- A 3.4 m aluminium guide track hangs under a carbon girder. At six places this part must hold it up, let it slide lengthwise as it warms, and set it straight sideways by at least 0.5 mm either way.
- Ledge on the girder: 4 mm thick, held to ±0.03, with a slot 8.1 wide and 12.1 long along the track.
- The track lies against the ledge's underside: 3 mm thick, with a countersunk hole for an M4 x 10 screw from below.
- Sliding: 1 mm each way, with as little vertical play as possible.
- Above the ledge there is only 5 mm before the girder's round tube.
- Load: about 20 N sideways from guide rollers, and a few newtons of track weight.
- 120 a year; set once with a spanner.

Hanging, sliding and straightening can all sit in one turned piece. An 8 mm spigot stands in the slot, and its M4 thread is 0.75 mm off centre, so turning it shifts the track by up to 0.75 mm either way.

The spigot is 4.1 mm long and the ledge 4. The screw therefore clamps the track to the spigot's end, not to the ledge, and 0.1 mm is left for sliding. With both lengths held to ±0.03 the gap stays between 0.04 and 0.16 mm. The 12.1 mm slot gives the spigot 2 mm each way. Its throw can take up to 0.75 mm of that, which leaves 1.3 mm for sliding.

The head is a 12 mm hexagon, 4 mm high, which clears the tube above by 0.9 mm and takes a thin spanner. Under it a relief of 7.6 x 0.8 mm keeps the corner off the slot's edges, so the head lies flat. I turn it from hexagon brass bar, which slides well on aluminium, and tap the hole in a jig.

CAD program (CadQuery, mm):

```python
"""Track eccentric."""

import math

import cadquery as cq

LEDGE_T = 4
TRUING_AF, TRUING_H, TRUING_D, TRUING_L, TRUING_THROW = 12, 4, 8, LEDGE_T + 0.1, 0.75
TRUING_RELIEF_D, TRUING_RELIEF_W = 7.6, 0.8  # under the hexagon, clear of the slot's edges

result = (
    cq.Workplane("XY", origin=(0, 0, -TRUING_L))
    .circle(TRUING_D / 2)
    .extrude(TRUING_L - TRUING_RELIEF_W)
    .faces("<Z")
    .edges()
    .chamfer(0.3)
    .faces(">Z")
    .workplane()
    .circle(TRUING_RELIEF_D / 2)
    .extrude(TRUING_RELIEF_W)
    .faces(">Z")
    .workplane()
    .polygon(6, TRUING_AF / math.cos(math.radians(30)))
    .extrude(TRUING_H)
    .faces(">Z")
    .workplane()
    .center(0, -TRUING_THROW)
    .hole(4)
)
```
